Under the front half of a treatment table runs a tapered keel that stiffens it, and this piece fills the keel and keeps its faces apart. Measure forward from the table's support axis and down from the table's flat underside. An aluminium block ends the keel's room at 280. A bottom skin rises in a straight line from 51.6 deep there to nothing at 860. Two side webs stand 252 apart. All these faces are bonded to the piece. The treatment beam passes through the region, so it must absorb little and evenly, and hold no metal. At worst the whole weight of a 200 kg patient, 1,962 N, acts as shear at the deep end. Ten are needed each year, for dry indoor use.

The piece carries shear and must hardly be seen by the beam, which points to rigid structural foam. I take PMI foam of 75 kg/m³; the whole wedge weighs about 0.28 kg. Shear at the deep end is 1,962 / (252 x 51.6) = 0.15 MPa, even if the webs and the table above took nothing. That is low for such a foam.

A plain wedge can be sawn off a block in a few cuts, with no tool and little waste. It is solid, without holes or joints inside, so the beam meets an even thickness across the width.

The skin and the underside meet at 860, where the foam would run out to a feather edge that crumbles when it is sawn and bonded. I stop it 35 mm short, at 825, where it is still 3.1 mm thick. The sawn faces are left open, which gives the glue a key.

The part in OpenSCAD (millimetres):

```openscad
// Keel core.

$fn = 96;

SUBFRAME = [320, 460, 25];
SKIN = 6;
KEEL_ENDS = [SUBFRAME[1] / 2, 860];
KEEL_ROOT = 280;
KEEL_DEEP = 56;
KEEL_HALF = 132;
KEEL_SLOPE = KEEL_DEEP / (KEEL_ENDS[1] - KEEL_ENDS[0]);
KEEL_TIP = KEEL_ENDS[1] - 35;

module keel_side(rear, front) {
    polygon([
        [rear, 0],
        [front, 0],
        for (y = [front, rear]) [y, (y - KEEL_ENDS[1]) * KEEL_SLOPE]
    ]);
}

module core() {
    rotate([90, 0, 90])
        translate([0, 0, SKIN - KEEL_HALF])
            linear_extrude(height = 2 * (KEEL_HALF - SKIN))
                keel_side(KEEL_ROOT, KEEL_TIP);
}

core();
```
